On the roof of a pool robot a lamp window, a power button and a rubber charging cover lie in a row. A trim frame round them hides the rough edge of the shell's opening.

Datum: x along the robot, y across, on its centre line.
- The seat is arched along x with a radius of 262 mm and its crest at x = 10; across the robot it is straight. It is sunk into the shell, from x = -43.2 to 70.2 and 38.4 mm wide, with nose corners of 9.2 mm radius and, from x = 48 on, a half-elliptical tail.
- Window: x = -32.3 to 2.4, 22.6 mm wide, with a nub 11.6 mm wide that reaches to -35.8. Button: 3.5 to 28.5, 21.2 mm wide. Cover: 30 to 59, 22.4 mm wide, narrowing from x = 54 to 16 mm at its end; its tail bends down just behind it.
- None of the three may rub or jam.
- Four sockets in the seat, 5.3 mm wide and 3.5 mm deep, lie at x = -28 and 48, y = ±15.5. Screws of 2.2 mm, 6.5 mm long, come up through 1.8 mm of shell; no fastener may show on top.
- Wet hands, sun, chlorine.
- 20,000 a year.

This is a visible trim piece with a curved underside, so it is moulded, in ABS. Carbon black colours it right through and shields it from the sun, which turns plain ABS brittle. The parting follows the arch and stays out of sight.

The frame is 3 mm thick, 113 mm long and 38 mm wide, with its outer edge rounded to 1.4 mm for wet hands. One opening serves all three neighbours. It is 23 mm wide, which leaves 0.2 mm beside the window, 0.3 mm beside the cover and 0.9 mm beside the button, the one that moves. At the nose it takes the window's battery shape; at the tail it runs on to x = 63, so the cover's tail has room to bend.

That leaves sides of 7.5 mm, just wide enough for four bosses of 5 mm underneath. They drop into the shell's sockets and place the frame. The pilot holes are 5.3 mm deep and stop 1.2 mm under the face, so the screws hold from below and nothing shows.

The part in FreeCAD (millimetres):

```python
"""Panel frame. z = 0 is the pool's floor, 183.5 under the crest of the frame's face."""

import math

import FreeCAD as App
import Part
from FreeCAD import Vector

PANEL_X, PANEL_Z, PANEL_R, PANEL_T = 10, 183.5, 265, 3
PANEL_ENDS, PANEL_W, OPENING_W = (-43, 70), 38, 23
NUB_X = -36
NUB_W = 12
WINDOW_ENDS = (-32.5, 2.5)
OPENING_END = 63
PANEL_SCREWS = [(x, y) for x in (-28, 48) for y in (-15.5, 15.5)]
PANEL_BOSS_H = 3.5


def peg(d, tip, root, draft=0.0):
    """A round boss, pin or hole: d across at its tip, growing toward its root by the draft."""
    way = Vector(*root) - Vector(*tip)
    grown = way.Length * math.tan(math.radians(draft))
    if draft:
        return Part.makeCone(d / 2, d / 2 + grown, way.Length, Vector(*tip), way)
    return Part.makeCylinder(d / 2, way.Length, Vector(*tip), way)


def along_z(edges, z0, z1):
    face = Part.Face(Part.Wire(edges))
    return face.translated(Vector(0, 0, z0)).extrude(Vector(0, 0, z1 - z0))


def roof(depth):
    """All that lies more than depth under the top of the control panel."""
    return peg(2 * (PANEL_R - depth), (PANEL_X, -40, PANEL_Z - PANEL_R), (PANEL_X, 40, PANEL_Z - PANEL_R))


def roof_z(x, depth):
    return PANEL_Z - PANEL_R + math.sqrt((PANEL_R - depth) ** 2 - (x - PANEL_X) ** 2)


def panel_block(z0, z1):
    nose, tail = PANEL_ENDS[0], PANEL_ENDS[1] - 22
    w = PANEL_W / 2
    sides = Part.makePolygon([Vector(tail, w, 0), Vector(nose, w, 0), Vector(nose, -w, 0), Vector(tail, -w, 0)])
    ellipse = Part.Ellipse(Vector(tail, 0, 0), 22, w)
    ends = [ellipse.toShape(1.5 * math.pi, 2 * math.pi), ellipse.toShape(0, math.pi / 2)]
    block = along_z(sides.Edges + ends, z0, z1)
    corners = [e for e in block.Edges if e.BoundBox.ZLength > 1 and abs(e.CenterOfMass.x - nose) < 0.01]
    return block.makeFillet(9, corners)


def panel_opening(z0, z1):
    start, tail = WINDOW_ENDS[1] - 5, OPENING_END - 10
    w = OPENING_W / 2
    sides = Part.makePolygon([Vector(tail, w, 0), Vector(start, w, 0), Vector(start, -w, 0), Vector(tail, -w, 0)])
    ellipse = Part.Ellipse(Vector(tail, w, 0), Vector(tail - 10, 0, 0), Vector(tail, 0, 0))
    end = ellipse.toShape(math.pi, 2 * math.pi)
    return window(z0, z1).fuse(along_z(sides.Edges + [end], z0, z1)).removeSplitter()


def window(z0, z1):
    """The shape of a battery, with its terminal toward the nose."""
    half = [(WINDOW_ENDS[1], OPENING_W / 2), (WINDOW_ENDS[0], OPENING_W / 2), (WINDOW_ENDS[0], NUB_W / 2), (NUB_X, NUB_W / 2)]
    points = half + [(x, -y) for x, y in half[::-1]]
    sides = Part.makePolygon([Vector(x, y, 0) for x, y in points + points[:1]])
    block = along_z(sides.Edges, z0, z1)
    return block.makeFillet(0.8, [e for e in block.Edges if e.BoundBox.ZLength > 1])


frame = panel_block(165, 190).common(roof(0).cut(roof(PANEL_T)))
top = max(frame.Faces, key=lambda face: (face.Area > 1000, face.CenterOfMass.z))
frame = frame.makeFillet(1.4, top.Edges)
frame = frame.cut(panel_opening(165, 190))
for x, y in PANEL_SCREWS:
    low = roof_z(x, PANEL_T) - PANEL_BOSS_H
    frame = frame.fuse(peg(5, (x, y, low), (x, y, low + PANEL_BOSS_H + 1), 1))
    frame = frame.cut(peg(1.7, (x, y, low), (x, y, low + 5.3)))

result = frame
Part.show(result)
```
